Needed 120 times a year, this part carries the flat motor of an exoskeleton joint and closes the greased gear space in front of it. From the gear ring's outer face, the housing's 85 mm bore continues for 3.5 mm, twelve M3 screws on a 79 mm circle pass through into the housing, a 1 mm O-ring of 70 mm inside diameter seals on the ring, a flexing gear cup of 62.6 mm ends level with it, and a turning 36 mm flange reaches 3.5 mm up. The motor's face lies at 11 mm, with a 22 mm pilot 3 mm long and three M4 threads on a 48 mm circle, and a 14 × 22 × 4 mm shaft seal sits below the pilot; the motor weighs 355 g, reacts with up to 1.2 N m, and must be able to shift slightly to find the gear's centre.

Motor and gear have to share an axis, so I turn the 22 mm bore and the outer spigot in one chucking, from 7075. The bore takes the seal and then the motor's pilot.

The spigot is 84.97 mm in an 85 mm bore. Those 0.03 mm let the plate move while the screws are drawn up with the motor turning.

The flange is 4.5 mm thick. A 58 mm boss rises from it to the motor's face. Underneath, one step 0.8 mm deep squeezes the 1 mm O-ring, one at 1.5 mm clears the flexing cup, and one at 4 mm clears the turning flange by 0.5 mm. The motor's screws are countersunk from this side, so that nothing projects toward the gear. Their holes open into the greased space, so the screws go in with locking compound, which also keeps the grease in.

Three curved pockets, 5.5 mm deep, lighten the boss between the screws. They leave 3 mm of wall round the bore.

CAD program (FreeCAD, mm):

```python
"""Motor plate. The gear ring's outer face is z = 35, and the motor lies toward +Z."""

import math
import FreeCAD as App
import Part
from FreeCAD import Vector

CLEAR = {3: 3.4, 4: 4.5, 5: 5.5, 6: 6.6, 8: 8.4}
SINK_D = 9  # takes the head of ISO 10642 M4
LEAD_IN = 0.5
SLIP = 0.03
GEAR_D = 85
GEAR_Z = (28, 35)
CUP_D = 62.6
MOTOR_D = 60
MOTOR_Z = (46, 84)
MOTOR_PILOT = 22
SEAL_Z = (39, 43)
PLATE_TOP, PLATE_RECESS_Z, ORING_ID, ORING_GLAND = 39.5, 36.5, 70, 0.8  # the 1 mm O-ring lies between this plate and the gear ring
INPUT_FLANGE_D = 36
PLATE_POCKET_R, PLATE_POCKET_W, PLATE_POCKET_ARC, PLATE_POCKET_DEPTH = 20.5, 13, 52, 5.5


def polar(radius, angles):
    """Points on a circle, by their angles from +Y toward +X."""
    return [Vector(radius * math.sin(math.radians(a)), radius * math.cos(math.radians(a)), 0) for a in angles]


GEAR_SCREWS = polar(39.5, range(15, 360, 30))  # 12 x M3
MOTOR_SCREWS = polar(24, range(60, 360, 120))  # 3 x M4


def chamfered(corners):
    """A half section (radius, z) with each corner that has a third number cut by that much."""
    points = []
    for before, here, after in zip(corners[-1:] + corners, corners, corners[1:] + corners[:1]):
        at = Vector(here[0], 0, here[1])
        if len(here) > 2:
            points += [at + (Vector(other[0], 0, other[1]) - at).normalize() * here[2] for other in (before, after)]
        else:
            points.append(at)
    return points


def turned(corners):
    """The solid that a half section sweeps about Z."""
    points = chamfered(corners)
    face = Part.Face(Part.makePolygon(points + points[:1]))
    return face.revolve(Vector(0, 0, 0), Vector(0, 0, 1), 360)


def arc_slot(radius, width, arc, z, height):
    """A round-ended slot along an arc about Z, with its middle on +Y."""
    half = arc / 2
    inner = polar(radius - width / 2, (-half, 0, half))
    outer = polar(radius + width / 2, (-half, 0, half))
    start, end = polar(radius, (-half, half))
    start_tip = start + polar(width / 2, [-half - 90])[0]
    end_tip = end + polar(width / 2, [half + 90])[0]
    wire = Part.Wire([
        Part.Arc(*outer).toShape(),
        Part.Arc(outer[2], end_tip, inner[2]).toShape(),
        Part.Arc(inner[2], inner[1], inner[0]).toShape(),
        Part.Arc(inner[0], start_tip, outer[0]).toShape(),
    ])
    wire.translate(Vector(0, 0, z))
    return Part.Face(wire).extrude(Vector(0, 0, height))


MOTOR_PLATE_SECTION = [
    (ORING_ID / 2 + 1.05, GEAR_Z[1]), ((GEAR_D - SLIP) / 2, GEAR_Z[1], LEAD_IN), ((GEAR_D - SLIP) / 2, PLATE_TOP, 0.3), (MOTOR_D / 2 - 1, PLATE_TOP),
    (MOTOR_D / 2 - 1, MOTOR_Z[0], LEAD_IN), (MOTOR_PILOT / 2, MOTOR_Z[0], LEAD_IN), (MOTOR_PILOT / 2, SEAL_Z[0], LEAD_IN), (INPUT_FLANGE_D / 2 + 0.7, SEAL_Z[0]),
    (INPUT_FLANGE_D / 2 + 0.7, PLATE_RECESS_Z), (CUP_D / 2 + 0.7, PLATE_RECESS_Z), (CUP_D / 2 + 0.7, GEAR_Z[1] + ORING_GLAND), (ORING_ID / 2 + 1.05, GEAR_Z[1] + ORING_GLAND),
]

part = turned(MOTOR_PLATE_SECTION)

for p in GEAR_SCREWS:
    part = part.cut(Part.makeCylinder(CLEAR[3] / 2, PLATE_TOP - GEAR_Z[1] + 2, p + Vector(0, 0, GEAR_Z[1] - 1)))

sink_depth = (SINK_D - CLEAR[4]) / 2  # 90 degree countersink
for p in MOTOR_SCREWS:
    base = p + Vector(0, 0, PLATE_RECESS_Z)
    part = part.cut(Part.makeCylinder(CLEAR[4] / 2, MOTOR_Z[0] - PLATE_RECESS_Z + 2, base - Vector(0, 0, 1)))
    part = part.cut(Part.makeCone(SINK_D / 2, CLEAR[4] / 2, sink_depth, base))

pocket = arc_slot(PLATE_POCKET_R, PLATE_POCKET_W, PLATE_POCKET_ARC, MOTOR_Z[0] - PLATE_POCKET_DEPTH, PLATE_POCKET_DEPTH + 1)
for i in range(len(MOTOR_SCREWS)):
    part = part.cut(pocket.rotated(Vector(0, 0, 0), Vector(0, 0, 1), i * 360 / len(MOTOR_SCREWS)))

result = part
Part.show(result)
```
